A preserving jar needs the seal between its glass lid and its glass rim. It travels with the lid, and after preserving it is also how the user breaks the vacuum, by hand and with the latch open.

- Lid: flat seat, 95 mm outside, round a 73 mm spigot. The spigot has a ridge of 74.2 mm below the seal's place.
- Rim: a half-round lip of 1 mm radius, its crest on an 83 mm circle.
- Gap between seat and crest when shut: 1.6 mm, under about 295 N in all.
- Latch: two wire legs, 27.5 mm apart inside, stand in front of the lid at about 52 mm from its axis.
- Interchangeable with the 90 mm preserving rings sold in shops, and changed without tools.
- Food contact; boiling water, brine and vinegar.
- Quantity: 500,000 a year, plus spares.

A flat ring of white, food-grade natural rubber fits a flat seat and can be cut from sheet. A steel-rule die cuts bore and outline in one stroke, so one thickness serves throughout.

That thickness is 2 mm: in a 1.6 mm gap it is squeezed by a fifth. The outside is 90 mm, as for shop rings, and reaches 3.5 mm beyond the lip's crest. The bore is 71 mm, so it stretches 2.8 % onto the 73 mm spigot and its own tension holds it behind the ridge.

To break the vacuum there is a pull tab. It reaches 57 mm from the centre, 9.5 mm beyond the lid's edge, where fingers can grip it. At 24 mm wide it passes between the latch's legs with 1.75 mm to spare on each side. Its outer corners are rounded to 5 mm.

The model, in OpenSCAD:

```openscad
// Gasket.

$fn = 192;

GASKET_D = 90;
GASKET_T = 2;
GASKET_BORE = 71;
TAB_X = 57;
TAB_W = 24;
TAB_R = 5;

// pull tab
module tab() {
    translate([-TAB_X, -TAB_W / 2])
        square([TAB_X, TAB_W]);
}

// rounds the tab's outer corners and its junctions with the ring
module outline() {
    offset(r = -TAB_R) offset(delta = TAB_R)
        offset(r = TAB_R) offset(delta = -TAB_R)
            union() {
                circle(d = GASKET_D);
                tab();
            }
}

module gasket() {
    linear_extrude(height = GASKET_T)
        difference() {
            outline();
            circle(d = GASKET_BORE);
        }
}

gasket();
```
